A 9 V battery lies in a pocket under a toy car, and children must not get at it without a tool. Design the lid; 2,000 a year.

Datum: the car's centre line midway between the axles, x right, y rearward, mm. The pocket's side walls have inner faces at x ±13.75 and end at y 30. Its front wall, from y -30.5 to -28.5, has a slot 14.5 wide and 2.5 high, level with the lid. At the rear a wooden leg ends flush with the lid's upper face, from x -5.5 to -1.5 and y 38.5 to 48.5. It has an M2.5 nut at (-3.5, 43.5).

The battery reaches back to y 38 and weighs 48 g. A foam pad above presses it onto the lid. Behind y 31 a gear turns to the left of x -15. The lid comes off with the car on its back, and may be changed many times.

One screw is quick for a teacher and still needs a tool, so the front end gets a tongue and the rear the screw. The lid is a flat plate, laser-cut from 2 mm plywood with the face grain along it, since it bends between front wall and screw.

The tongue is 14 mm wide and 4 mm long. It goes right through the front wall, and its sides taper toward the tip to find the slot. The plate is 27 mm wide, 0.25 mm clear of each wall.

Behind y 30 it narrows to 18 mm at the leg, with rounded corners, and stays clear of the gear. It covers the battery's whole length. The screw hole is 2.9 mm, so the screw reaches the nut even if the pocket was glued slightly out of place.

The part in CadQuery (millimetres):

```python
"""Battery lid. It lies between the pocket's side walls, with a tongue in the front wall and a screw in the wooden leg."""

import cadquery as cq

PLY = 2
THICK_PLY = 4
PLAY = 0.25  # between the lid and the pocket's side and front walls
CORNER = 1  # on the outer corners that a hand meets
WHEELBASE = 105
AXLE_Y = WHEELBASE / 2
SCREW_PLAY = 0.4
CRADLE_X = -5.5
CRADLE_LEG = 10
CRADLE_TENON_AT = 9
BATTERY_W = 26.5
BAY_PLAY = 0.5
BAY_HALF = BATTERY_W / 2 + BAY_PLAY
BAY_ENDS = (-30.5, 30)
LID_TONGUE, LID_TONGUE_L, LID_TAIL = 14, 4, 18
LID_SCREW = 2.5
LID_SCREW_AT = (CRADLE_X + THICK_PLY / 2, AXLE_Y - CRADLE_TENON_AT)


def outline(points, thickness):
    """A plate through points (x, y), rounded where a point has a radius as its third value."""
    plate = cq.Workplane("XY").polyline([p[:2] for p in points]).close().extrude(thickness)
    for x, y, radius in (p for p in points if len(p) == 3):
        plate = plate.edges(cq.selectors.NearestToPointSelector((x, y, thickness / 2))).fillet(radius)
    return plate


def mirrored(points):
    return [(-x, *rest) for x, *rest in reversed(points)]


def both_halves(points):
    return points + mirrored([p for p in points if p[0]])


half, front, tail = BAY_HALF - PLAY, BAY_ENDS[0] + PLY + PLAY, LID_SCREW_AT[1] + CRADLE_LEG / 2
tongue = [(LID_TONGUE / 2 - 1, front - LID_TONGUE_L, 0.5), (LID_TONGUE / 2, front - LID_TONGUE_L / 2), (LID_TONGUE / 2, front)]
plate = outline(both_halves(tongue + [(half, front, CORNER), (half, BAY_ENDS[1], 5), (LID_TAIL / 2, tail, 3)]), PLY)
screw_hole = cq.Workplane("XY").moveTo(*LID_SCREW_AT).circle((LID_SCREW + SCREW_PLAY) / 2).extrude(PLY)

result = plate.cut(screw_hole)
```
